The welded base of a winding machine carries a heavy table plate, screwed down at the four inner corners of its top frame. This piece gives each screw its thread.

- Datum: the inner corner where two 50 x 50 x 3 mm steel tubes meet at 90 degrees. A leg's rounded edge and its weld sit there, so keep the first 5 mm of the corner free.
- The table lies on the tubes; nothing may stand above their top faces.
- One M10 screw comes from above, 25 mm from each tube's inner face, and reaches 11 mm below the tubes' tops.
- When the machine is lifted by its table, the base hangs from these screws. Assume two corners take it all: 700 N each.
- Joined to the tubes for good, and painted with them.
- 160 a year.

The piece has to join steel tubes permanently, so it is weldable S235, laser cut from 12 mm plate. That thickness holds all 11 mm of the screw's reach. The plate is a triangle with 90 mm legs, which gives 82 mm of weld along each tube.

If one edge alone carried the 700 N at 25 mm, the stress would be 700 × 25 / (82 × 12² / 6) = 9 MPa, so the plate needs no rib. The right-angled corner is cut off by 8 mm on each side to clear the leg's weld, and the two tips end in 15 mm flats instead of points.

The M10 thread is tapped after welding, when heat can no longer distort it, and masked during painting.

The model, in CadQuery:

```python
"""Gusset."""

import cadquery as cq

GUSSET, GUSSET_T, GUSSET_HOLE = 90, 12, 25

gusset = (
    cq.Workplane("XY")
    .polyline([(8, 0), (GUSSET, 0), (GUSSET, 15), (15, GUSSET), (0, GUSSET), (0, 8)])
    .close()
    .extrude(GUSSET_T)
    .cut(cq.Workplane("XY").center(GUSSET_HOLE, GUSSET_HOLE).circle(10 / 2).extrude(GUSSET_T))  # M10
)

result = gusset
```
